- The elbow casting of a welding robot has a round opening, 39 mm across, left by its sand core. This piece closes it for good.
- Seat: a milled face about 65 mm across, with three M4 threads on a 52 mm circle, the first at 65°.
- Nothing presses on it from inside. Outside come spatter, dust and splashes, IP54, and now and then a knock from a tool. Sealant is allowed.
- It sits in plain view on the robot's left side, so it should look like part of the arm.
- Needed: 4,000 a year.

It is a lid in plain view with no load, so shape and price per piece decide. Die casting in A380 gives a rounded edge, draft and finished screw holes straight from the die. At 4,000 a year, saving every machining step pays for a small, simple tool.

The cap is 64 mm across, just inside the seat, and 5 mm high, with a 1 mm radius round the top and 4° of draft.

A shallow hollow, 40 mm wide and 2 deep, thins the middle to 3 mm. Under the screw heads it is 3 mm as well. Outside the hollow a flat ring 12 mm wide stays for the sealant. Between the screws this ring is 5 mm thick and freezes last, so the die is gated there. Small pores inside it do no harm, as no cut opens them and the cap bears no load.

The three holes start at 4.5 mm and open slightly outward, so the cores pull out. The heads sit 2 mm deep in 8 mm pockets. Paint matches it to the arm.

The part in CadQuery (millimetres):

```python
"""Elbow cap."""

import math
import cadquery as cq


def circle(d, count, start=0):
    angles = [math.radians(start + 360 * k / count) for k in range(count)]
    return [(d / 2 * math.cos(a), d / 2 * math.sin(a)) for a in angles]


CAP_D = 64
CAP_SCREWS = circle(52, 3, 65)


def spun(profile):
    """A profile of (radius, level) turned about the Y axis."""
    return cq.Workplane("XY").polyline(profile).close().revolve(360, (0, 0), (0, 1))


def drum(d, start, end, draft=0):
    top = d / 2 - abs(end - start) * math.tan(math.radians(draft))
    return spun([(0, start), (d / 2, start), (top, end), (0, end)])


outside = drum(CAP_D, 0, 5, draft=4).edges(">Y").fillet(1)
room = drum(40, 0, 2, draft=20)
pocket = spun([(0, 0), (2.25, 0), (2.4, 3), (4, 3), (4.2, 7), (0, 7)])

result = outside.cut(room)
for x, z in CAP_SCREWS:
    result = result.cut(pocket.translate((x, 0, z)))
```
